Fingers can be drawn in between the last roller of a pallet deck and the beam beyond it. EN 619 allows an opening of 5 mm at most. Close it, at both ends of the deck.

Measure from the roller's axis towards the beam, and up from the axis. The roller is 60 mm in diameter. The S355 beam, a 30 mm square tube, begins at 54.4 mm, and its top is 14 mm up. A cover's ledge hangs 6 mm above the beam, and side housings stand 544 mm apart.

A stop blade, 40 mm wide, stands upright in the middle, from 37.4 to 47.4 mm, and leans back by 1 mm when hit. It swings down to one side and sweeps 111 mm from the middle at this height. On the other side, 100 mm out, a 12 mm photo-eye looks up through the beam's centre line.

Someone may press on the part with 50 N.

A flat strip on top of the beam, reaching back to the roller, closes the nip with one weld and no adjustment. Its edge lies 29.4 mm from the roller's axis. Measured to the roller's surface, that leaves 2.6 mm at the strip's lower edge and 4.5 mm at its upper one.

The strip is 4 mm thick, so it passes under the cover's ledge with 2 mm to spare. It is 536 mm long, which leaves 4 mm to each housing, and overlaps the beam by 15 mm for welding. S355 matches the beam.

The blade needs a slot 13 mm wide, reaching 113 mm to the side it swings to. Only a 6.5 mm rib is then left next to the roller, over 134.5 mm. Held at both ends, it gives less than 0.1 mm under 50 N.

A round notch of 9 mm radius keeps the photo-eye's view clear. The strip is laser-cut.

The model, in OpenSCAD:

```openscad
// Nip filler. x runs towards the beam from the middle of the deck, 482.6 before the roller's axis; z = 0 is the beam's top, 14 above that axis.

$fn = 96;

SENSOR_D = 12;
BLADE_X = 520;
BLADE_T = 10;
BLADE_W = 40;
BLADE_PLAY = 1;
ANVIL_T = 6;
ANVIL_X = BLADE_X + BLADE_T + BLADE_PLAY;
STOP_TUBE = 30;
STOP_BEAM_X = ANVIL_X + ANVIL_T + STOP_TUBE / 2;
FILLER_X = 512;
FILLER_T = 4;
FILLER_W = 536;  // a strip on each beam leaves 2.6 to 4.5 at the end roller, under the 5 of EN 619
FILLER_SLOT = 113;
FILLER_PLAY = 1.5;  // the blade swings through the slot, this far to the side
END_EYE_Y = 100;

module rounded_rectangle(size, r) {
    offset(r = r)
        offset(delta = -r)
            square(size);
}

linear_extrude(height = FILLER_T)
    difference() {
        translate([FILLER_X, -FILLER_W / 2])
            square([STOP_BEAM_X - FILLER_X, FILLER_W]);
        translate([BLADE_X - FILLER_PLAY, -FILLER_SLOT])
            rounded_rectangle([BLADE_T + 2 * FILLER_PLAY, BLADE_W / 2 + FILLER_PLAY + FILLER_SLOT], 1);
        translate([STOP_BEAM_X, END_EYE_Y])
            circle(r = SENSOR_D / 2 + 3);
    }
```
